The middle of a boat servo's case, 200,000 a year, carries motor, angle sensor, board and gear shafts in a damp hull. With x from its cable end, y from the middle and z from the case's bottom (mm), 28 x 13.4 covers recessed 0.6 meet it at z 6.7 and 20.1, 1.4 screws pass at x 1.7 and 26.3, y ±5, a 4.6 x 2.4 cable seal at z 6.1, and the board's top lies at z 3.3 with 1 mm holes at x 11.7, y ±4.1. Motor (x 20.5, 12 x 10 x 15, 4 mm boss) and sensor (x 7, flats 8 apart, 5.8 high, 1 mm peg at y 3.6, 2.5 mm bush under 30 N) hang from z 18.6; above, a gear of radius 5.5 starts at z 20.1 on a 1.2 pin at x 14, another at z 21.25 round the sensor's shaft.

Shaft spacing matters most, so one 1 mm deck locates the motor's boss, the sensor's bush and the pin. I injection mould it in PBT-GF30, which takes up little water and keeps those bores true. The mould cores it, and tapers the long screw holes, from both ends.

Ribs start 0.06 mm off each motor flat. Two hooks snap under the sensor; windows through the deck let the upper mould half form their barbs.

A boss 1.6 mm high backs the sensor's bush against the 30 N and carries the gear above. It is open for 55 degrees each way toward the pin, because the lower gear reaches x 8.5 and a full boss would run to 9.3. The pin presses into a 1.19 mm blind hole.

Two legs, 15.3 mm long, reach down to the board and end in 0.94 mm pegs. Ties to the side walls stiffen them. Lips 0.6 mm high locate both covers.

The part in FreeCAD (millimetres):

```python
"""Middle case."""

from math import cos, radians, sin, sqrt, tan
import FreeCAD as App
import Part
from FreeCAD import Vector

LENGTH = 28
WIDTH = 13.4
CORNER_R = 1.0
WALL = 1.0
DRAFT = 0.5
LOWER_SEAM = 6.7
UPPER_SEAM = 20.1
SEAM_BREAK = 0.12
LIP_INSET = 0.56
LIP_HEIGHT = 0.6
SCREW_INSET = 1.7
SCREW_CLEAR_D = 1.65
BOSS_R = 1.5
DECK_Z, DECK_THICK = 18.6, 1.0  # underside of the gear deck
RIB, RIB_LENGTH, RIB_PITCH, PARTITION = 1.0, 7, 4, 4
INSIDE_R = 0.35
FINE_LEAD_IN = 0.15
OUTPUT_X = 7
CENTRES = 7  # output to middle pin
MOTOR_CENTRES = 6.5  # middle pin to motor
PIN_X = OUTPUT_X + CENTRES
MOTOR_X = PIN_X + MOTOR_CENTRES
END_PLAY = 0.05
WHEEL_GAP = 0.35
GEAR_1_FACE = 0.8
GEAR_1_Z = 20.1
GEAR_2_Z = GEAR_1_Z + GEAR_1_FACE + WHEEL_GAP
SHAFT_BOSS_D = 2.6  # the boss that holds the middle pin
PIN_D = 1.2
PIN_Z = 19
PIN_PRESS = 0.01
PIN_SEAT_D = PIN_D - PIN_PRESS
MOTOR_D, MOTOR_FLATS, MOTOR_LENGTH = 12, 10, 15  # N20 can
MOTOR_BOSS_D = 4
POT_FLATS = 8
POT_HEIGHT = 5.8
POT_BUSH_D = 2.5
POT_BOSS_OPEN = 55
POT_PEG_D, POT_PEG_Y, POT_PEG_PLAY = 1, 3.6, 0.06
HOOK_THICK, HOOK_WIDTH, HOOK_BARB, HOOK_NOSE, HOOK_WINDOW = 0.9, 2.4, 0.38, 1.1, 1.2
SEAT_PLAY, PILOT_PLAY, SEAT_END_PLAY = 0.12, 0.02, 0.15  # across ribs and hooks; round pilots; over barbs
MOTOR_GAP = 0.3
BOARD_TOP = DECK_Z - MOTOR_LENGTH - MOTOR_GAP
LEG_X, LEG_Y, LEG_THICK, LEG_WIDTH = 11.7, 4.1, 1.4, 2.4  # the two legs of the middle case that carry the board
PEG_HOLE_D, PEG_PLAY, PEG_LENGTH = 1, 0.06, 0.7
LEGS = [(LEG_X, side * LEG_Y) for side in (-1, 1)]
EXIT_Z = 6.1
EXIT_WIDTH, EXIT_HEIGHT, EXIT_R = 4.6, 2.4, 0.6
SCREWS = [(x, side * (WIDTH / 2 - SCREW_INSET)) for x in (SCREW_INSET, LENGTH - SCREW_INSET) for side in (-1, 1)]
DECK_HOLES = [(MOTOR_X, 0, MOTOR_BOSS_D + PILOT_PLAY), (OUTPUT_X, POT_PEG_Y, POT_PEG_D + POT_PEG_PLAY)]
BOSS_SIZE = SCREW_INSET + BOSS_R
DECK_TOP = DECK_Z + DECK_THICK
POT_Z = DECK_Z - POT_HEIGHT
BARB_Z = POT_Z - SEAT_END_PLAY


def polar(r, angle):
    return r * cos(angle), r * sin(angle)


def edges_at(shape, *heights):
    """The edges whose centres lie at the given heights."""
    return [e for e in shape.Edges if any(abs(e.CenterOfMass.z - z) < 1e-4 for z in heights)]


def rounded_outline(corners, z):
    """A level wire through square corners, each given as (x, y, radius)."""
    points = [Vector(x, y, z) for x, y, r in corners]
    arcs = []
    for i, (x, y, r) in enumerate(corners):
        p = points[i]
        before = (points[i - 1] - p).normalize()
        after = (points[(i + 1) % len(points)] - p).normalize()
        middle = p + (before + after) * (r * (1 - 1 / sqrt(2)))
        arcs.append((p + before * r, middle, p + after * r))
    edges = []
    for i, (start, middle, end) in enumerate(arcs):
        if corners[i][2] > 0:
            edges.append(Part.Arc(start, middle, end).toShape())
        edges.append(Part.LineSegment(end, arcs[(i + 1) % len(arcs)][0]).toShape())
    return Part.Wire(edges)


def rectangle(x, y, length, width, z, r=0):
    """A level rectangle about (x, y)."""
    dx, dy = length / 2, width / 2
    return rounded_outline([(x - dx, y - dy, r), (x + dx, y - dy, r), (x + dx, y + dy, r), (x - dx, y + dy, r)], z)


def drafted(outline, z, height, angle=DRAFT):
    """A level outline, extruded up or down by height, that narrows by angle as it goes."""
    inset = abs(height) * tan(radians(angle))
    return Part.makeLoft([outline(z, 0), outline(z + height, inset)], True, True)


def drafted_block(x, y, length, width, height):
    """A drafted rectangle that starts at the underside of the deck."""
    def outline(z, inset):
        return rectangle(x, y, length - 2 * inset, width - 2 * inset, z)
    return drafted(outline, DECK_Z, height)


def sector(radii, start, end, z, x=0):
    """Part of a ring about (x, 0), between two angles."""
    inner, outer = ([Vector(x, 0, z) + Vector(*polar(r, radians(a)), 0) for a in (start, (start + end) / 2, end)]
                    for r in radii)
    return Part.Face(Part.Wire([
        Part.LineSegment(inner[0], outer[0]).toShape(),
        Part.Arc(*outer).toShape(),
        Part.LineSegment(outer[2], inner[2]).toShape(),
        Part.Arc(*reversed(inner)).toShape(),
    ]))


def case_outline(z, inset=0):
    return rectangle(LENGTH / 2, 0, LENGTH - 2 * inset, WIDTH - 2 * inset, z, CORNER_R - inset)


def room_outline(z, inset=0):
    """The inside of the case, between its four corner bosses."""
    wall, boss = WALL + inset, BOSS_SIZE + inset
    corner, boss_r = WALL / 2 - inset, BOSS_R + inset
    wall_y, boss_y = WIDTH / 2 - wall, WIDTH / 2 - boss
    return rounded_outline([
        (boss, -wall_y, corner), (LENGTH - boss, -wall_y, corner), (LENGTH - boss, -boss_y, boss_r),
        (LENGTH - wall, -boss_y, corner), (LENGTH - wall, boss_y, corner), (LENGTH - boss, boss_y, boss_r),
        (LENGTH - boss, wall_y, corner), (boss, wall_y, corner), (boss, boss_y, boss_r),
        (wall, boss_y, corner), (wall, -boss_y, corner), (boss, -boss_y, boss_r),
    ], z)


def hollow(outline, z, depth, radius=INSIDE_R):
    """A drafted pocket with a rounded floor."""
    pocket = drafted(outline, z, depth)
    return pocket.makeFillet(radius, edges_at(pocket, z + depth))


def cable_exit(start=-1, depth=2 + WALL):
    """The window that the lower seam leaves for the cable seal."""
    window = Part.makeBox(depth, EXIT_WIDTH, EXIT_HEIGHT, Vector(start, -EXIT_WIDTH / 2, EXIT_Z - EXIT_HEIGHT / 2))
    return window.makeFillet(EXIT_R, [e for e in window.Edges if e.BoundBox.XLength > depth / 2])


def hook_windows():
    """Openings in the deck, through which the mould forms the barbs of the potentiometer's hooks."""
    windows = []
    for side in (-1, 1):
        x = OUTPUT_X + side * (POT_FLATS + SEAT_PLAY - HOOK_WINDOW) / 2
        corner = Vector(x - HOOK_WINDOW / 2, -HOOK_WIDTH / 2, BARB_Z)
        windows.append(Part.makeBox(HOOK_WINDOW, HOOK_WIDTH, DECK_TOP - BARB_Z, corner))
    return windows


def lead_in(x, y, d, z, up=True, size=FINE_LEAD_IN):
    """The chamfer at the mouth of a hole at height z; up: the mouth opens upward."""
    if up:
        return Part.makeCone(d / 2, d / 2 + size, size, Vector(x, y, z - size))
    return Part.makeCone(d / 2 + size, d / 2, size, Vector(x, y, z))


lip_z, lip_top = LOWER_SEAM - LIP_HEIGHT, UPPER_SEAM + LIP_HEIGHT
pin_boss_top = GEAR_1_Z - END_PLAY
case = drafted(case_outline, LOWER_SEAM, UPPER_SEAM - LOWER_SEAM)
case = case.makeChamfer(SEAM_BREAK, edges_at(case, LOWER_SEAM, UPPER_SEAM))
# lips that locate the two covers
lips = Part.Face(case_outline(lip_z, LIP_INSET)).extrude(Vector(0, 0, lip_top - lip_z))
lips = lips.makeChamfer(FINE_LEAD_IN, edges_at(lips, lip_z, lip_top))
case = case.fuse(lips).removeSplitter()
# motor room below the deck, gear well above it
case = case.cut(hollow(room_outline, lip_z, DECK_Z - lip_z))
case = case.cut(hollow(room_outline, lip_top, DECK_TOP - lip_top))
# ribs on the motor's flats and far end, and the partition at its near end
rib_y = (MOTOR_FLATS + SEAT_PLAY + WALL) / 2
end_x = (MOTOR_D + SEAT_PLAY + WALL) / 2
ribs = [drafted_block(MOTOR_X + i * RIB_PITCH / 2, j * rib_y, RIB, WALL, -RIB_LENGTH) for i in (-1, 1) for j in (-1, 1)]
ribs.append(drafted_block(MOTOR_X + end_x, 0, WALL, RIB, -RIB_LENGTH))
partition = drafted_block(MOTOR_X - end_x, 0, WALL, WIDTH - WALL, -PARTITION)
case = case.fuse(ribs + [partition]).removeSplitter()
# two legs, tied to the walls, with the pegs that locate the board
legs = [drafted_block(x, y, LEG_THICK, LEG_WIDTH, BOARD_TOP - DECK_Z) for x, y in LEGS]
ties = [drafted_block(LEG_X, side * (WIDTH - 2.5 * WALL) / 2, RIB, WALL, LOWER_SEAM - DECK_Z) for side in (-1, 1)]
pegs = []
for x, y in LEGS:
    peg = Part.makeCylinder((PEG_HOLE_D - PEG_PLAY) / 2, PEG_LENGTH, Vector(x, y, BOARD_TOP - PEG_LENGTH))
    pegs.append(peg.makeChamfer(FINE_LEAD_IN, edges_at(peg, BOARD_TOP - PEG_LENGTH)))
case = case.fuse(legs + ties + pegs).removeSplitter()
# two hooks that hold the potentiometer against the deck by its flats
inner = (POT_FLATS + SEAT_PLAY) / 2
hook = [(inner, DECK_Z), (inner, BARB_Z), (inner - HOOK_BARB, BARB_Z), (inner - HOOK_BARB, BARB_Z - 0.2),
        (inner + 0.1, BARB_Z - HOOK_NOSE), (inner + HOOK_THICK - 0.1, BARB_Z - HOOK_NOSE), (inner + HOOK_THICK, DECK_Z)]
hooks = []
for side in (-1, 1):
    points = [Vector(OUTPUT_X + side * x, -HOOK_WIDTH / 2, z) for x, z in hook]
    hooks.append(Part.Face(Part.makePolygon(points + points[:1])).extrude(Vector(0, HOOK_WIDTH, 0)))
case = case.fuse(hooks).removeSplitter()
case = case.cut(hook_windows()).removeSplitter()
# seat of the potentiometer's bush, which bears the output's lower end; the boss carries gear 2, and is open toward gear 1
boss_height = GEAR_2_Z - END_PLAY - DECK_TOP
boss = Part.makeCone(POT_BUSH_D / 2 + WALL + 0.2, POT_BUSH_D / 2 + WALL, boss_height, Vector(OUTPUT_X, 0, DECK_TOP))
opening = sector((POT_BUSH_D / 4, POT_BUSH_D / 2 + 2 * WALL), -POT_BOSS_OPEN, POT_BOSS_OPEN, DECK_TOP, OUTPUT_X)
boss = boss.cut(opening.extrude(Vector(0, 0, boss_height)))
case = case.fuse(boss).removeSplitter()
case = case.cut(Part.makeCylinder((POT_BUSH_D + PILOT_PLAY) / 2, GEAR_2_Z - DECK_Z, Vector(OUTPUT_X, 0, DECK_Z)))
case = case.cut(lead_in(OUTPUT_X, 0, POT_BUSH_D + PILOT_PLAY, DECK_Z, up=False))
# seat of the middle pin, pilot of the motor, and the hole that clocks the potentiometer
pin_boss = Part.makeCone(SHAFT_BOSS_D / 2 + 0.2, SHAFT_BOSS_D / 2, pin_boss_top - DECK_TOP, Vector(PIN_X, 0, DECK_TOP))
case = case.fuse(pin_boss).removeSplitter()
case = case.cut(Part.makeCylinder(PIN_SEAT_D / 2, pin_boss_top - PIN_Z, Vector(PIN_X, 0, PIN_Z)))
case = case.cut(lead_in(PIN_X, 0, PIN_SEAT_D, pin_boss_top))
for x, y, d in DECK_HOLES:
    case = case.cut(Part.makeCylinder(d / 2, DECK_THICK, Vector(x, y, DECK_Z)))
    case = case.cut(lead_in(x, y, d, DECK_Z, up=False))
# the screw holes taper from both ends
screw_depth = (lip_top - lip_z) / 2
screw_end_r = SCREW_CLEAR_D / 2 - screw_depth * tan(radians(DRAFT))
for z, way in ((lip_z, 1), (lip_top, -1)):
    for x, y in SCREWS:
        case = case.cut(Part.makeCone(SCREW_CLEAR_D / 2, screw_end_r, screw_depth, Vector(x, y, z), Vector(0, 0, way)))
case = case.cut(cable_exit())

result = case.removeSplitter()
Part.show(result)
```
